After winding, each slot of our 90 mm long stator still has an open mouth and a bare lane between two coils, which may belong to different phases at 600 V. One piece must close the mouth and part the coils. It is pushed in from the end, then resin is poured round it. Temperature: up to 155 °C.

Distances are from the motor's axis. The slot lies midway between two teeth, 15° to each side. A 0.5 mm liner covers its walls. Behind the mouth the liner's lips have their inner faces at 24.9 mm, square to each tooth's middle line. The liner's flanks lie 3.5 mm beside that line, and its floor is 36.2 mm out at the slot's middle. The coils begin at 25.4 mm and leave a lane 2 mm wide. Plastic rings 3 mm thick, with cheeks 3.6 mm to each side of a tooth's middle, continue the slot at both ends.

Twelve per motor, 144,000 a year.

Both tasks run the full length of the slot, so one T-shaped section does them: an extruded PPSU profile, cut to length. PPSU insulates and keeps its stiffness at 155 °C.

The head lies against the liner's lips and is bent in the middle, because the two lips are each square to their own tooth. It is 0.5 mm thick, exactly the space between lips and coils. Its edges stop 3.9 mm beside a tooth's middle, which clears the cheeks by 0.3 mm and the liner's flanks by 0.4 mm.

The stem is 1 mm thick in the 2 mm lane. That leaves 0.5 mm on each side to slide past the wire, and the resin can enter there later. It ends 0.2 mm before the liner's floor in the middle, and less than 0.1 mm at its corners.

The piece is 98 mm long. It stands 4 mm out of each end of the stack, 1 mm past the plastic rings, so the coils are still parted where they leave the slot.

The model, in CadQuery:

```python
"""Slot wedge."""

from math import cos, radians, sin
import cadquery as cq

STACK_L = 90
TEETH = 12
TOOTH_TIP = 24.4
TOOTH_ROOT = 35.5
HALF_PITCH = 180 / TEETH
LINER_T = 0.5
WEDGE_HEAD, WEDGE_STEM, WEDGE_FROM, WEDGE_OUT = 0.5, 1, 3.9, 4  # two thicknesses; where the head begins beside a tooth's middle; how far it stands out of the stack
COIL_FROM = TOOTH_TIP + LINER_T + WEDGE_HEAD
COIL_TO = TOOTH_ROOT - LINER_T


def turned(point, angle):
    (x, y), a = point, radians(angle)
    return x * cos(a) - y * sin(a), x * sin(a) + y * cos(a)


def make_slot_wedge():
    """Pushed into the needle's lane after winding: its head shuts the slot behind the liner's lips, and its stem parts the two phases."""
    slant, face = cos(radians(HALF_PITCH)), TOOTH_TIP + LINER_T
    root = (COIL_FROM - WEDGE_STEM / 2 * sin(radians(HALF_PITCH))) / slant
    side = [turned((face, WEDGE_FROM), -HALF_PITCH), turned((COIL_FROM, WEDGE_FROM), -HALF_PITCH), (root, -WEDGE_STEM / 2), (COIL_TO / slant - 0.2, -WEDGE_STEM / 2)]
    return (
        cq.Workplane("XY")
        .workplane(offset=-WEDGE_OUT)
        .polyline([(face / slant, 0), *side, *((x, -y) for x, y in side[::-1])])
        .close()
        .extrude(STACK_L + 2 * WEDGE_OUT)
    )


result = make_slot_wedge()
```
